A tilting camera hangs under a drone between two upright side plates. This note covers the left one, which carries the free-running bearing.

Everything is measured from the tilt axis. Two horizontal 12 mm rods, 62.5 mm in front and behind and 91 mm up, carry the plate through rubber grommets made for a 16 mm hole in 1.5 mm sheet. Two cross ties, tapped M3, meet it 40 mm in front and behind, 51 mm up. On its inner face sits a 30 mm round housing with three M3 holes on a 23 mm circle, one of them straight up. The housing is open toward the plate, which must keep in a bearing with a 16 mm outer ring and an 8.5 mm inner one, without touching the inner.

In a hard landing the plate carries 38 N at the axis. Make 200 a year, as light as you can.

The grommets fix the sheet at 1.5 mm. I cut it by laser from 7075; it stays flat, so there is nothing to bend or mill.

The load goes from one point at the bottom to two at the top, so the plate is a V: a hub about 40 mm wide round the axis and two arms up to the rods. The sheet between the arms is left out down to 40 mm above the axis. Each rod has a 16 mm hole in a ring of 25 mm, which leaves 4.5 mm of metal round the grommet. With 19 N at each rod, that is ample.

At the axis is a 13.5 mm hole. It covers the bearing's outer ring by 1.25 mm all round, and so holds it in the housing, while the inner ring turns free. Holes of 3.4 mm take the three housing screws and the two ties. Below the axis the plate ends after 19 mm, just past the housing.

CAD program (FreeCAD, mm):

```python
"""Idler side."""

import math

import FreeCAD as App
import Part
from FreeCAD import Vector

M3_CLEAR = 3.4
SIDES = (1, -1)  # behind the tilt axis, in front of it
PLATE_T = 1.5
GROMMET_HOLE = 16
ROD_Y = 62.5
ROD_Z = 243
TILT_Z = 152
CRADLE_EYE = 12.5
CRADLE_HUB = 19
CRADLE_NOTCH = 192
TIE_Y, TIE_Z = 40, 203
HOUSING_LIP = 13.5
HOUSING_PCD = 23


def outline(corners):
    """A plate through corners (x, y) or (x, y, radius)."""
    points = [Vector(c[0], c[1], 0) for c in corners]
    plate = Part.Face(Part.makePolygon(points + points[:1])).extrude(Vector(0, 0, PLATE_T))
    for corner in corners:
        if len(corner) > 2:
            middle = Vector(corner[0], corner[1], PLATE_T / 2)
            edges = [e for e in plate.Edges if e.CenterOfMass.distanceToPoint(middle) < 0.001]
            plate = plate.makeFillet(corner[2], edges)
    return plate


def both_sides(half):
    """The corners of one half, and their mirror image about the y axis."""
    return [*half, *[(-x, *rest) for x, *rest in reversed(half) if x]]


def polar(radius, angle):
    return Vector(radius * math.cos(math.radians(angle)), radius * math.sin(math.radians(angle)), 0)


def on_circle(diameter, count, start=0):
    return [polar(diameter / 2, start + 360 * k / count) for k in range(count)]


CRADLE_ROD, CRADLE_TIE = ROD_Z - TILT_Z, TIE_Z - TILT_Z
drop = CRADLE_HUB
window = Part.makeCylinder(HOUSING_LIP / 2, PLATE_T)
holes = on_circle(HOUSING_PCD, 3, 90)

side = outline(both_sides([(CRADLE_HUB, -drop, 8), (CRADLE_HUB + 2, -4, 20), (ROD_Y + CRADLE_EYE - 1.7, CRADLE_ROD - 6.2),
                           (ROD_Y - CRADLE_EYE + 2.5, CRADLE_ROD + 7), (CRADLE_HUB - 4, CRADLE_NOTCH - TILT_Z, 15)]))
eye = Part.makeCylinder(CRADLE_EYE, PLATE_T, Vector(-ROD_Y, CRADLE_ROD, 0))
side = side.multiFuse([eye, eye.mirror(Vector(0, 0, 0), Vector(1, 0, 0))]).removeSplitter()

cutters = [window]
for way in SIDES:
    cutters.append(Part.makeCylinder(GROMMET_HOLE / 2, PLATE_T, Vector(way * ROD_Y, CRADLE_ROD, 0)))
for place in [*[Vector(way * TIE_Y, CRADLE_TIE, 0) for way in SIDES], *holes]:
    cutters.append(Part.makeCylinder(M3_CLEAR / 2, PLATE_T, place))

result = side.cut(cutters)
Part.show(result)
```
